- Job: the clear pane in a survey drone's belly, through which a mapping camera looks down.
- Datum: the point where the camera's roll and pitch axes cross.
- Camera: 36 x 24 mm sensor, long side across the aircraft, 35 mm lens. Lens axis 17.5 mm left of the datum. Front rim 50 mm below it, 57 mm across, round a front glass of 32 mm.
- Motion: ±30 degrees on each axis. The picture must be whole at 30 on one axis.
- Seat: a level ledge facing down, 71.9 mm below the datum. The frame is made to suit the pane and covers its outer 3 mm.
- Room: 195 mm across by 270 mm long, centred 28 mm left of the datum.
- Outdoors: sun, dust, showers.
- 60 a year.

The tilted view sets the size. The worst case is the lens swung 30 degrees to the left: its front is then 12.2 mm left of the pane's middle and 39 mm above its underside. The outermost ray leaves at 57 degrees and lands 12.2 + 39 x 1.55 = 73 mm out. A pane 188 mm wide has 91 mm clear each side, which leaves 18 mm for the width of the lens opening. Each millimetre off the tilted lens's axis lands 0.87 + 0.5 x 1.55 = 1.64 mm further out, so that serves 11 mm to each side of the axis; from an opening wider than 22 mm, the frame can cut light at the picture's edge. This lens's glass is 32 mm across, so a whole picture isn't sure yet. A wider pane is no cure: 16 mm to each side takes at least 73 + 16 x 1.64 = 99 mm clear, so a pane of 204 mm, and the room is 195. Before panes are cut, I photograph an evenly lit wall with the camera at 30 degrees to each side, behind a card with the frame's opening at the height of the seat. If an edge comes out dark, the camera needs a 35 mm lens with an opening of 22 mm at most. The pane is 216 mm long, with R72 corners. At 30 degrees on both axes the corner rays still miss it; I accept that.

The lens rim never comes more than 68 mm from the datum, so it clears the pane by 4 mm.

Cast acrylic, 1.5 mm, is clear, stands sun and comes flat, so it doesn't bend the picture. It is laser-cut with its film on, which keeps scratches off until the pane is bonded in. There are no holes to crack from.

The part in CadQuery (millimetres):

```python
"""Camera window. X points right, Y forward. The origin is the middle of the underside, 28 mm left of the datum and 73.5 mm below it."""

import cadquery as cq

GLASS = (188, 216, 1.5)
GLASS_R = 72

result = (
    cq.Workplane("XY")
    .box(*GLASS, centered=(True, True, False))
    .edges("|Z")
    .fillet(GLASS_R)
)
```
